- Part of a rover's camera gimbal: it joins the yaw motor to the roll motor.
- Datum: where the yaw axis (z, up) and roll axis (x, forward) cross.
- Yaw motor above: its turning face looks down at z = 30, with two M3 threads at y = ±10.
- Roll motor: 35 mm across, 18 mm long, with its rear face at x = −40 and two M3 threads there at y = ±10.
- Both motors have hollow shafts for cables. The roll motor's cable comes down the yaw shaft and leaves to the right.
- From the roll motor an arm runs forward past the datum, 9 to 15 mm to the left of it and within 17 mm of the roll axis, and turns 30° each way.
- The camera swings ahead and below; the lower front must stay open.
- 0.4 kg hangs from it, centred at x = 40. Jolts of 5 g.
- 2 a year, in sun and dust.

Two motor faces at right angles, with another arm passing between them, make a shape that milling would need many set-ups for. Nylon powder printing needs no support and is nearly as strong across its layers, so PA12 suits it.

The main load path is an angle 24 wide and 6 thick: back from the yaw motor, then down to a 28 mm disc behind the roll motor. Hanging mass bends the upright leg with 0.4 x 9.81 x 83 mm = 326 N mm. On a modulus of 144 mm³ that is 2.3 MPa, or 11 in a 5 g jolt, against roughly 45 for the material. The inner corner has a 3 mm radius.

A hollow column, 46 across with a 3 mm wall, surrounds the moving arm. A 37 mm tunnel along the roll axis clears motor and arm, and a sloping cut opens the lower front for the camera. Both motor seats have an 8 mm cable way; a 9 mm hole in the column's right side lets the roll motor's out.

The model, in OpenSCAD:

```openscad
/*
Yaw arm. A hollow column that the roll arm passes through, with a bracket behind it for the roll motor.
*/

$fn = 96;

SERVO_D = 35;
SERVO_L = 18;
SERVO_PITCH = 20;
ARM_T = 6;
ARM_D = 28;
COLUMN_D = 46;
COLUMN_DROP = 21;
YAW_RISE = 48;
ROLL_BACK = 40;
CLEAR_3 = 3.4;
eps = 0.1;

top = YAW_RISE - SERVO_L;
back = -ROLL_BACK - ARM_T;

function arc(centre, r, from, to, steps = 24) =
    [for (i = [0:steps]) let (a = from + (to - from) * i / steps) centre + r * [cos(a), sin(a)]];

// Two screws and the cable way of a gimbal motor's face.
module servo_holes(depth) {
    translate([0, 0, -eps]) {
        for (s = [1, -1])
            translate([0, s * SERVO_PITCH / 2, 0])
                cylinder(d = CLEAR_3, h = depth + 2 * eps);
        cylinder(d = 8, h = depth + 2 * eps);
    }
}

module side() {
    polygon(concat(
        [[0, top]],
        arc([back + 9, top - 9], 9, 90, 180),
        [[back, 0], [-ROLL_BACK, 0]],
        arc([-ROLL_BACK + 3, top - ARM_T - 3], 3, 180, 90),
        [[0, top - ARM_T]]
    ));
}

module arm() {
    difference() {
        union() {
            rotate([90, 0, 0])
                linear_extrude(height = 24, center = true)
                    side();
            translate([back, 0, 0])
                rotate([0, 90, 0])
                    cylinder(d = ARM_D, h = ARM_T);
            translate([0, 0, -COLUMN_DROP])
                cylinder(d = COLUMN_D, h = top + COLUMN_DROP);
        }

        // hollow of the column
        translate([0, 0, -COLUMN_DROP - eps])
            cylinder(d = COLUMN_D - ARM_T, h = top - ARM_T + COLUMN_DROP + eps);

        // passage for the roll arm
        rotate([0, 90, 0])
            cylinder(d = SERVO_D + 2, h = COLUMN_D + 2 * eps, center = true);

        // room for the camera's swing
        rotate([90, 0, 0])
            linear_extrude(height = 2 * COLUMN_D, center = true)
                polygon([
                    [-4, -COLUMN_DROP],
                    [-4, -COLUMN_DROP - eps],
                    [COLUMN_D / 2 + eps, -COLUMN_DROP - eps],
                    [COLUMN_D / 2 + eps, 0],
                    [COLUMN_D / 2, 0]
                ]);

        translate([0, 0, top - ARM_T])
            servo_holes(ARM_T);
        translate([back, 0, 0])
            rotate([0, 90, 0])
                servo_holes(ARM_T);
        translate([0, 0, 12])
            rotate([90, 0, 0])
                cylinder(d = 9, h = COLUMN_D);
    }
}

arm();
```
